On each end of a servo motor's stator stack sits an insulating ring that the coils are wound over. 6,000 a year.

From the shaft axis: the twelve teeth are 15 wide with shoes 22.6 wide, and each slot's root is two flats at 69, each square to the tooth beside it. Slot liners, 0.3 thick, line the steel and stand out 4 from the stack. The ring must leave them room and stop them from sliding. The stack has 3 mm holes at radius 73, in line with the teeth.

Each coil has nine rows of 1.42 wire, starting 55.2 from the axis. The first row is three turns wide, the last five. The wire is drawn tight by a needle, and jumpers between coils run round the outside. Afterwards the winding is varnished and baked, and runs at up to 130 C.

Room: diameters 104 to 158, and 17 high above the stack.

Heat, wire tension and thin walls point to PPS with 40% glass, injection moulded.

A hoop on the yoke and a foot on each tooth, both 4.2 thick, fill the space between the liners' ends. Above them the saddles and guides reach over those ends and stop them with 0.2 to spare.

The wire turns over saddles 15.6 wide with 1.5 mm rounded edges, 6 above the steel, so it never bends over a sharp corner. An inner guide 24 wide backs the first row: 15.6 plus three turns on each side is 24.1. Two outer guides per tooth leave 8.6 between them for the wire to enter and leave, and their backs carry the jumpers. All stand 14 high, above the 13.1 of the tallest row, with 1 degree of draft. The hoop, the feet and their hollows, 4.2 deep, would drag in the mould with straight walls, so they have 1 degree too. That thins their walls toward the steel by 0.07 a side, the feet's from 1.8 to 1.65.

Four pegs, 2.6 across, drop into the 3 mm holes and locate the ring while its glue sets.

CAD program (build123d, mm):

```python
"""Stator end ring."""

from math import cos, hypot, radians, sin
from build123d import *

DRAFT = 1  # degrees
TEETH = 12
TOOTH_W = 15
YOKE_Y = 69
SHOE_W = 22.6
PEGS, PEG_D, PEG_PLAY, PEG_L, PEG_Y, PEG_BOSS_D = 4, 3, 0.4, 3, 73, 5.5
LINER_PROUD = 4
FOOT_T = LINER_PROUD + 0.2
BOBBIN_W, BOBBIN_T, BOBBIN_R, GUIDE_T, GUIDE_H, BACK_GUIDE_T, HOOP_Y = 15.6, FOOT_T + 1.8, 1.5, 1.8, 14, 2.4, 71.5
WIRE_D, COIL_Y = 1.42, 55.2  # copper 1.32, and 1.42 over its enamel; the coils leave a lane of 3.5 for the winding needle
ROW_TURNS = [3, 4, 4, 4, 4, 4, 4, 4, 5]  # four coils a phase: 0.33 ohm; between lines at 1000 rpm 86 V cold and 81 V warm, so 6.4 N m at 4.8 A


def polar(r, angle):
    return r * cos(radians(angle)), r * sin(radians(angle))


def circle_of(pcd, count, first):
    return [polar(pcd / 2, first + k * 360 / count) for k in range(count)]


def outline(corners, plane=Plane.XY):
    """A sketch through corners (x, y) or (x, y, radius)."""
    with BuildSketch() as sketch:
        with BuildLine():
            Polyline(*[c[:2] for c in corners], close=True)
        make_face()
        for x, y, radius in (c for c in corners if len(c) == 3):
            fillet(sketch.vertices().sort_by_distance((x, y, 0))[0], radius)
    face = sketch.face()
    return plane * Sketch([face if face.normal_at().Z > 0 else -face])


TOOTH_PITCH = 360 / TEETH
COIL_OUT = COIL_Y + len(ROW_TURNS) * WIRE_D
PEG_SPOTS = circle_of(2 * PEG_Y, PEGS, TOOTH_PITCH)

inner, outer, stem, yoke, wing = COIL_Y - 0.1, COIL_OUT + 0.1, TOOTH_W / 2 - 0.15, YOKE_Y + 0.15, 17.3
with BuildPart() as ring:
    # a hoop on the yoke and a hollow foot on each tooth lie between the ends of the liners; their walls thin toward the steel, to leave the mould
    thin = FOOT_T * sin(radians(DRAFT)) / cos(radians(DRAFT))
    for flat, change, mode in ((HOOP_Y, -thin, Mode.ADD), (yoke, thin, Mode.SUBTRACT)):
        for z, y in ((0, flat + change), (FOOT_T, flat)):
            with BuildSketch(Plane.XY.offset(z)):
                RegularPolygon(y, TEETH, major_radius=False, rotation=TOOTH_PITCH / 2)
        loft(ruled=True, mode=mode)
    with BuildSketch(Plane.XY.offset(FOOT_T)):
        with Locations(PEG_SPOTS):
            Circle(PEG_BOSS_D / 2)
        with PolarLocations(0, TEETH), Locations((0, inner - GUIDE_T)):
            Rectangle(2 * stem, yoke + 1 - inner + GUIDE_T, align=(Align.CENTER, Align.MIN))
    extrude(amount=-FOOT_T, taper=DRAFT)
    # the corners between feet and hoop
    fillet([e for e in ring.edges().filter_by_position(Axis.Z, 1, FOOT_T - 1) if abs(hypot(*tuple(e @ 0.5)[:2]) - hypot(stem, yoke)) < 0.1], 0.8)
    with BuildSketch(Plane.XY.offset(FOOT_T)), PolarLocations(0, TEETH), Locations((0, (inner + outer) / 2)):
        RectangleRounded(2 * (stem - GUIDE_T), outer - inner - 1, 1.5)
    extrude(amount=-FOOT_T, taper=-DRAFT, mode=Mode.SUBTRACT)
    # the saddles that the wire turns over
    saddle = [(-BOBBIN_W / 2, FOOT_T), (BOBBIN_W / 2, FOOT_T), (BOBBIN_W / 2, BOBBIN_T, BOBBIN_R), (-BOBBIN_W / 2, BOBBIN_T, BOBBIN_R)]
    one = extrude(outline(saddle, Plane.XZ.offset(GUIDE_T / 2 - inner)), inner - outer - GUIDE_T, mode=Mode.PRIVATE)
    with PolarLocations(0, TEETH):
        add(one)
    # on each tooth an inner guide, and two outer ones with the wire's way between them; the jumpers are drawn round their backs
    with BuildSketch(Plane.XY.offset(FOOT_T)), PolarLocations(0, TEETH):
        with Locations((0, inner - GUIDE_T / 2)):
            RectangleRounded(SHOE_W + 1.4, GUIDE_T, 0.6)
        with Locations([(side * (wing - 6.5), outer + BACK_GUIDE_T / 2) for side in (-1, 1)]):
            RectangleRounded(13, BACK_GUIDE_T, 0.6)
    extrude(amount=GUIDE_H - FOOT_T, taper=DRAFT)
    with BuildSketch(), Locations(PEG_SPOTS):
        Circle((PEG_D - PEG_PLAY) / 2)
    extrude(amount=-PEG_L, taper=2)
    with BuildSketch(Plane.XY.offset(FOOT_T)), Locations(PEG_SPOTS):
        Circle(PEG_BOSS_D / 2 - 1.5)
    extrude(amount=GUIDE_T - FOOT_T, taper=2, mode=Mode.SUBTRACT)

result = ring.part
```
